Design the link between a welding robot's roll joint and its wrist. Datum is the wrist centre.

The roll reducer's output face is 496 mm behind: 90 mm across, six M5 and a 4 mm dowel on a 66 mm circle, four motor leads through its middle in a 27 mm sleeve, whose flange is 42 mm across and 3 mm thick. A clamp on an M8 post holds the leads inside the link. The wrist's hub spans 46 mm left to 30 mm right and has 51 mm radius. From 61 mm off the datum its foot reaches 38 mm to each side, and sweeps up to 93 mm back within 53 mm above and below the datum. On the wrist's left sits a reducer with an 80 mm flange that seats 58 mm out, 62 mm body and six M4 on a 71 mm circle; on its right a 78 mm bearing, 40 to 50 mm out. These two must align.

Two motors, 40 mm square and 105 mm long, drive the wrist by belts, 200 mm back on the left and 275 mm on the right. A cover closes each side, with M4 at 29, 118, 208 and 296 mm back, 45 mm above and below. A lid closes the space behind the wrist.

Bending stays below 412 N m. Low mass matters. Spatter, dust; 800 a year.

A light, closed shell with seats on many sides suits a casting. I choose A356, sand cast on its side round one core and treated to T6. Walls are 6 mm where the motors are mounted, and 7 to 12 mm above and below them.

The front is a fork with an 88 mm gap. The right cheek stands 40 mm out, 2 mm clear of the wrist's foot. A raised boss on it brings the running gap at the hub down to 2 mm, like the left. Reducer and bearing seats are bored in one set-up, so they share an axis. The fork's root lies 115 mm back, clear of the swinging wrist.

The motors lie across the link from opposite sides. Their centres are 75 mm apart, which leaves 35 mm between the bodies. Trays 12 mm deep in both sides take their mountings, and windows let each motor's end pass.

Behind them the link becomes a round neck, growing from 104 to 136 mm, with a 12 mm floor at the reducer. Where the neck is 105 mm outside and 91 inside, 412 N m gives only 8 MPa.

The model, in build123d:

```python
"""Forearm."""

import math
from functools import cache
from types import SimpleNamespace as Sizes
from typing import NamedTuple
from build123d import *

FORE_LENGTH = 640  # axis 3 to the wrist centre, along axis 4
DRAFT = 1.2  # on castings and mouldings
LEAD = 0.5  # lead-in chamfer on seats and spigots
RIGHT = (1, 0, 0)
LEFT = (-1, 0, 0)
BACK = (0, 1, 0)
FRONT = (0, -1, 0)
CUT, KEEP = Mode.SUBTRACT, Mode.INTERSECT
PITCHES = {3: 0.5, 4: 0.7, 5: 0.8, 6: 1, 8: 1.25, 10: 1.5, 12: 1.75, 16: 2, 20: 1.5, 32: 1.5, 36: 1.5, 40: 1.5}
CLEAR = {3: 3.4, 4: 4.5, 5: 5.5, 6: 6.6, 8: 9, 10: 11, 12: 13.5, 16: 18}


def face(x, y, z, out, turn=0):
    """The plane through a point that looks toward out. Its x runs along the piece's x, or along y if it looks along x."""
    plane = Plane((x, y, z), x_dir=BACK if out in (RIGHT, LEFT) else RIGHT, z_dir=out)
    return Plane(plane.location * Rot(0, 0, turn))


def moved(plane, x=0, y=0, z=0, turn=0):
    return Plane(plane.location * Pos(x, y, z) * Rot(0, 0, turn))


def flipped(plane):
    return Plane(plane.location * Rot(180, 0, 0))


def polar(r, angle):
    return r * math.cos(math.radians(angle)), r * math.sin(math.radians(angle))


def circle_of(plane, pcd, count, start=0):
    return [moved(plane, *polar(pcd / 2, start + 360 * k / count)) for k in range(count)]


def grid_of(plane, xs, ys):
    return [moved(plane, x, y) for x in xs for y in ys]


def radial(plane, r, angle, z=0):
    """The plane that looks outward from a round face about plane's z."""
    return Plane(plane.location * Pos(0, 0, z) * Rot(0, 0, angle) * Pos(r, 0, 0) * Rot(0, 90, 0))


def both(size):
    return -size, size


def outline(*corners):
    """A sketch through corners (x, y) or (x, y, radius)."""
    if sum(a[0] * b[1] - b[0] * a[1] for a, b in zip(corners, corners[1:] + corners[:1])) < 0:
        corners = corners[::-1]
    sketch = Face(Wire.make_polygon([c[:2] for c in corners]))
    for x, y, r in (c for c in corners if len(c) > 2 and c[2]):
        sketch = sketch.fillet_2d(r, [sketch.vertices().sort_by_distance((x, y, 0))[0]])
    return sketch


def rect(x0, x1, y0, y1, r=0):
    return [(x0, y0, r), (x1, y0, r), (x1, y1, r), (x0, y1, r)]


def round_sketch(d):
    return Face(Wire.make_circle(d / 2))


def slot_sketch(a, b, width):
    a, b = Vector(a), Vector(b)
    along = (b - a).normalized() * width / 2
    side = Vector(-along.Y, along.X)
    return Face(Wire([Edge.make_line(a - side, b - side), Edge.make_three_point_arc(b - side, b + along, b + side), Edge.make_line(b + side, a + side), Edge.make_three_point_arc(a + side, a - along, a - side)]))


def prism(plane, sketch, start, end, mode=Mode.ADD, taper=0):
    """Extrudes a sketch, or the outline through a list of corners, from start to end along the plane's z."""
    sketch = outline(*sketch) if isinstance(sketch, list) else sketch
    if end < start:
        plane, sketch, start, end = flipped(plane), sketch.mirror(Plane.XZ), -start, -end
    sketch = sketch if sketch.normal_at().Z > 0 else -sketch
    if taper:
        add(plane.offset(start).location * Solid.extrude_taper(sketch, (0, 0, end - start), taper), mode=mode)
    else:
        extrude(plane.offset(start).location * sketch, end - start, mode=mode)


def disc(plane, d, start, end, mode=Mode.ADD):
    prism(plane, round_sketch(d), start, end, mode)


def block(x0, x1, y0, y1, z0, z1, r=0, mode=Mode.ADD):
    prism(Plane.XY, rect(x0, x1, y0, y1, r), z0, z1, mode)


def half_section(profile):
    return Plane.XZ.location * outline(*((d / 2, *rest) for d, *rest in profile))


def spun(plane, profile, mode=Mode.ADD):
    """Revolves a closed profile of (diameter, z) or (diameter, z, radius) about the plane's z."""
    revolve(plane.location * half_section(profile), Axis(plane.origin, plane.z_dir), mode=mode)


class Holes(NamedTuple):
    """Holes under the planes at. A tapped one has d as its thread, depth deep; sink is a counterbore's diameter and depth."""

    at: list
    d: float
    depth: float
    tapped: bool = False
    through: bool = False
    sink: tuple = ()
    reamed: bool = False
    point: float = 0.18  # the height of the drill's point, in diameters

    @property
    def drill(self):
        return round(self.d - PITCHES[self.d] + 0.01, 1) if self.tapped else self.d

    @property
    def drilled(self):
        return self.depth + (0 if self.through else 3 * PITCHES[self.d] if self.tapped else 0.6 * self.reamed)


class Seat(NamedTuple):
    """A bored seat under the plane at, with its lead-in."""

    at: Plane
    d: float
    depth: float
    lead: float = LEAD


class Notch(NamedTuple):
    """A zero notch in a rim, under the plane at, whose x points out of the rim."""

    at: Plane
    depth: float


ZERO_PIN = 5
DOWELS = {3: 8, 4: 10, 8: 16, 10: 24}  # diameter and length of the pins that clock the links


def zero_notch(plane, r, angle, depth):
    return Notch(moved(plane, *polar(r, angle), turn=angle), depth)


def zero_hole(at, depth, through=True):
    return Holes([at], ZERO_PIN, depth, through=through, reamed=True)


def dowel_holes(at, d):
    return Holes(at, d, DOWELS[d] / 2 + 0.5, reamed=True)


def link_dowel(plane, u):
    """The dowel hole in the link that sits on a reducer's output face."""
    return dowel_holes([flipped(Plane(plane.location * p.location)) for p in u.dowel.at], u.dowel.d)


def tapped(at, d, depth, through=False):
    return Holes(at, d, depth, True, through)


def clearance(at, screw, depth, sink=()):
    return Holes(at, CLEAR[screw], depth, through=True, sink=sink)


def machine(*features):
    """Cuts seats, notches and holes into the part that is being built."""
    for f in features:
        if isinstance(f, Notch):
            prism(f.at, slot_sketch((0, 0), (ZERO_PIN, 0), ZERO_PIN), 0, -f.depth, CUT)
            continue
        if isinstance(f, Seat):
            spun(f.at, [(0, 0), *([(f.d + 2 * f.lead, 0), (f.d, -f.lead)] if f.lead else [(f.d, 0)]), (f.d, -f.depth), (0, -f.depth)], CUT)
            continue
        profile = [(0, 0), (f.sink[0], 0), (f.sink[0], -f.sink[1]), (f.d, -f.sink[1])] if f.sink else [(0, 0), (f.d, 0)]
        profile += [(f.d, -f.depth)] + ([(f.drill, -f.depth), (f.drill, -f.drilled)] if f.drilled > f.depth else [])
        tool = Solid.revolve(half_section([*profile, (0, -f.drilled - (0 if f.through else f.point * f.drill))]), 360, Axis.Z)
        with Locations(*(p.location for p in f.at)):
            add(tool, mode=CUT)


def servo(name, flange, corners, pilot, pcd, screw, thick, length, shaft, out, key, plug, grams):
    """key is the width and the height over the axis of a parallel key; a small shaft has a flat instead. plug is a plug's width and height."""
    return Sizes(**locals(), spigot=2.5 if flange < 100 else 5, brake=-0.66 * length, encoder=-0.84 * length, sockets=(-0.56 * length, -0.92 * length))


SMALL = servo("AC servo motor 200 W 0.64 Nm, 60 flange, 24 V brake, 17-bit absolute encoder", 60, 80, 50, 70, 4, 6, 120, 14, 30, None, (14, 14), 1300)
MINI = servo("AC servo motor 100 W 0.32 Nm, 40 flange, 24 V brake, 17-bit absolute encoder", 40, 54, 30, 46, 4, 5, 105, 8, 25, None, (10, 10), 600)


def servo_holes(plane, m):
    return circle_of(plane, m.pcd, 4, 45)


def wave(name, ratio, flange, body, output, length, pcd, count, screw, collar, out_pcd, out_count, out_screw, shaft, bore, pin, grams):
    """collar gives the front and the back of the fixed flange; shaft is the input's diameter and its end; pin is the output's dowel and its circle."""
    unit = Sizes(**locals())
    unit.out_holes = tapped(circle_of(Plane.XY, out_pcd, out_count, 180 / out_count), out_screw, 2 * out_screw)
    unit.dowel = dowel_holes(circle_of(Plane.XY, pin[1], 1), pin[0])
    return unit


HD4 = wave("hollow strain wave reducer size 25, 50:1, 51 Nm", 50, 110, 85, 90, 52, 101, 8, 4, (-24, -44), 66, 6, 5, (38, -78), 29, (4, 66), 1440)
HD5 = wave("strain wave reducer size 17 with input shaft, 80:1, 29 Nm", 80, 80, 62, 50, 37, 71, 6, 4, (-29, -36), 32, 6, 5, (8, -53), 0, (3, 38), 700)


def wave_holes(plane, u):
    return circle_of(plane, u.pcd, u.count, 180 / u.count)


HOUSINGS = {"698": 18.994, "6812": 78.03}  # K7, and G7 for a ring that finds its own place and is bonded there with retaining compound
ROLL_CLAMP = Sizes(thread=8, stud=7, height=40, bore=19, band=16)
PARTING = face(0, 0, 0, RIGHT)
RECESS = 3  # an output flange enters its link so far
BELT = Sizes(pitch=5, width=9, back=1.7, line=0.57, tooth=1.49, height=2.06)
PULLEY = Sizes(hub=6, flange=1, width=10, rim=5)  # stock pulleys with two flanges; the hub's end is z = 0


def pulley(teeth, bore, hub):
    d = round(teeth * BELT.pitch / math.pi - 2 * BELT.line, 2)
    return Sizes(**locals(), tap=tapped([radial(Plane.XY, hub / 2, 0, PULLEY.hub / 2)], 4, (hub - bore) / 2 + 0.5, True))


PULLEYS = {"Wrist": pulley(20, MINI.shaft, 20), "Roll motor": pulley(24, SMALL.shaft, 26), "Roll": pulley(36, HD4.shaft[0], 50)}


def centres(length, a, b):
    """The distance between two pulleys on a belt of that length."""
    free, step = length - (a.teeth + b.teeth) * BELT.pitch / 2, (a.teeth - b.teeth) * BELT.pitch / math.pi
    return (free + math.sqrt(free**2 - 2 * step**2)) / 4


BELTS = {4: (435, PULLEYS["Roll"], PULLEYS["Roll motor"]), 5: (500, PULLEYS["Wrist"], PULLEYS["Wrist"]), 6: (650, PULLEYS["Wrist"], PULLEYS["Wrist"])}
SPANS = {axis: centres(*belt) for axis, belt in BELTS.items()}


def motor_plate(m, thick, half, slots):
    """A plate that carries a motor, and slides on four screws to tension its belt."""
    top = Plane.XY.offset(thick)
    return Sizes(thick=thick, outline=rect(*both(half[0]), *both(half[1]), 4), slots=[((x - 2, y), (x + 2, y)) for x in both(slots[0]) for y in both(slots[1])], screws=(both(slots[0]), both(slots[1])), pilot=Holes([top], m.pilot + 0.2, thick, through=True), taps=tapped(servo_holes(top, m), m.screw, thick, True))


MOTOR_PLATES = {"Roll": motor_plate(SMALL, 5, (39, 50), (27, 41)), "Wrist": motor_plate(MINI, 4, (28, 38), (17, 31))}
ELBOW = Sizes(d=164, right=100, collar=(140, -32), spigot=(136, -42), wall=(8, 26), roll_d=152, front=-140, back=90, shell=7, pad=(38, -40, 60, 281))
ZERO4 = 67.5  # radius of the setting pin of axis 4
FORE = Sizes(sides=(-70, 54), gap=(-48, 40), boss=(32, 96), crotch=115, tip=52.5, belly=(226, 58), end=(342, 51), wall=6, tray=12, inside=45)
FORE_ROOT = FORE_LENGTH + ELBOW.front - 1
NECK = [(104, 330), (105, 352), (119, 440), (131, FORE_ROOT - 14), (136, FORE_ROOT - 12), (136, FORE_ROOT)]  # diameter, y
NECK_AXIS = face(0, 0, 0, BACK)
FORE_SIDES = [face(x, 0, 0, out) for x, out in zip(FORE.sides, (LEFT, RIGHT))]
TRAY = rect(160, 318, *both(39.5), 7)
WINDOW = rect(167, 312, *both(22.5), 6)
CROTCH_AT = face(sum(FORE.gap) / 2, FORE.crotch, 0, FRONT)
CROTCH = Sizes(thick=2, outline=rect(*both(42.5), *both(53), 4), screws=(both(24), both(48)), window=rect(-31, 38.5, *both(41), 8))
CROTCH_TAPS = tapped(grid_of(CROTCH_AT, *CROTCH.screws), 4, 7.5)
ROOT_AT = face(0, FORE_ROOT - RECESS, 0, FRONT)
ROOT_SEAT = Seat(flipped(ROOT_AT.offset(-RECESS)), HD4.output, RECESS)
ROOT_THICK = 12
ROOT_HOLES = clearance([Plane(ROOT_AT.offset(ROOT_THICK).location * p.location) for p in HD4.out_holes.at], HD4.out_screw, ROOT_THICK)
ROOT_DOWEL = link_dowel(ROOT_AT, HD4)
ROOT_ZERO = zero_notch(ROOT_SEAT.at, ZERO4, -90, 19)
SLEEVE = Sizes(d=27, bore=23, flange=42, thick=3, length=86)
SLEEVE_SEAT = Seat(flipped(ROOT_AT), SLEEVE.flange + 0.2, SLEEVE.thick)
SLEEVE_WAY = Seat(flipped(ROOT_AT), SLEEVE.d, ROOT_THICK, 0)
HD5_SEAT = Seat(FORE_SIDES[0], HD5.flange + 0.4, FORE.tray, 0.3)
HD5_WAY = Seat(FORE_SIDES[0].offset(-FORE.tray), HD5.body, FORE.gap[0] - FORE.sides[0] - FORE.tray)  # pilot of reducer 5, bored in line with the bearing's seat
HD5_TAPS = tapped(wave_holes(HD5_WAY.at, HD5), HD5.screw, HD5_WAY.depth, True)
CHEEK_SEAT = Seat(FORE_SIDES[1], HOUSINGS["6812"], 14)
CHEEK_WAY = Seat(FORE_SIDES[1], 72, FORE.sides[1] - FORE.boss[0], 0)
ZERO5 = 44  # radius of the setting pin of axis 5, under the right cover
CHEEK_ZERO = zero_hole(moved(FORE_SIDES[1], -ZERO5), CHEEK_WAY.depth)
PLATES_AT = [moved(side, SPANS[axis], z=-FORE.tray) for side, axis in zip(FORE_SIDES, (5, 6))]
PLATE_TAPS = [tapped(grid_of(at, *MOTOR_PLATES["Wrist"].screws), 4, FORE.wall, True) for at in PLATES_AT]
FORE_CLAMP_TAP = tapped([face(ROLL_CLAMP.height, 365, 0, LEFT, 90)], ROLL_CLAMP.thread, 14, True)
ROOT_PLUG = tapped([radial(NECK_AXIS, 65, 200, 475)], 6, 10, True)  # the port of the leak test
ZERO_PAD = Sizes(outline=rect(-FORE.tip - 1, -FORE.tip + 5, *both(12), 1), x=(FORE.gap[1], FORE.sides[1] - 1))  # on the tip of the right cheek
COVER = Sizes(flange=4.5, rim=7, notch=9, half=50, end=338, crown=(31, 27), height=19, wall=3.5, screws=[(y, z) for y in (29, 118, 208, 296) for z in both(45)])
COVER_TAPS = [tapped([moved(side, *at) for at in COVER.screws], 4, 7) for side in FORE_SIDES]


def fore_outline(more=0):
    tip, (y, belly), (end, half) = FORE.tip + more, FORE.belly, FORE.end
    with BuildSketch() as sketch:
        add(outline((0, -tip), (y, -belly - more), (end + more, -half - more, 28), (end + more, half + more, 28), (y, belly + more), (0, tip)))
        Circle(tip)
    return sketch.face()


@cache
def forearm_skin():
    with BuildPart() as part:
        for x in FORE.sides:
            loft([PARTING.location * fore_outline(), PARTING.offset(x).location * fore_outline(-abs(x) * math.tan(math.radians(DRAFT)))], ruled=True)
        spun(NECK_AXIS, [(0, NECK[0][1]), *NECK, (0, FORE_ROOT)])
        prism(PARTING, ZERO_PAD.outline, *ZERO_PAD.x, taper=DRAFT)
    return part.part


@cache
def forearm_room():
    left, right = (x + way * (FORE.tray + FORE.wall) for x, way in zip(FORE.sides, (1, -1)))
    floor = FORE_ROOT - RECESS - ROOT_THICK
    with BuildPart() as part:
        block(*FORE.gap, -70, FORE.crotch, *both(70), 3.5)
        spun(PARTING, [(0, FORE.boss[0]), (FORE.boss[1], FORE.boss[0]), (FORE.boss[1] + 4, FORE.gap[1]), (0, FORE.gap[1])], CUT)
        prism(CROTCH_AT, CROTCH.window, 1, -16)
        with BuildPart():  # the room of both motors follows the round corners of the shell
            prism(face(0, 0, 0, FRONT), rect(left, right, *both(FORE.inside), 6), -FORE.crotch - 13, -FORE.end[0] + 9)
            prism(PARTING, fore_outline(-FORE.wall), *FORE.sides, KEEP)
        prism(PARTING, [(150, -40), (FORE.belly[0], -50), (300, -40), (300, 40), (FORE.belly[0], 50), (150, 40)], left + 5, right - 5)
        spun(NECK_AXIS, [(0, 320), (72, 320), (72, 333), (91, 352), (105, 440), (114, floor, 5), (0, floor)])
        disc(NECK_AXIS, 82, 325, 352)
        disc(FORE_CLAMP_TAP.at[0], 20, 0, -FORE_CLAMP_TAP.depth, CUT)
        prism(PARTING, WINDOW, *FORE.sides)
    return part.part


with BuildPart() as part:
    add(forearm_skin())
    add(forearm_room(), mode=CUT)
    for side in FORE_SIDES:
        prism(side, TRAY, 0, -FORE.tray, CUT)
    machine(ROOT_SEAT, ROOT_HOLES, SLEEVE_SEAT, SLEEVE_WAY, HD5_SEAT, HD5_WAY, HD5_TAPS, CHEEK_SEAT, CHEEK_WAY, CROTCH_TAPS, *PLATE_TAPS, *COVER_TAPS)
    machine(ROOT_DOWEL, ROOT_ZERO, CHEEK_ZERO, FORE_CLAMP_TAP, ROOT_PLUG)

result = part.part
```
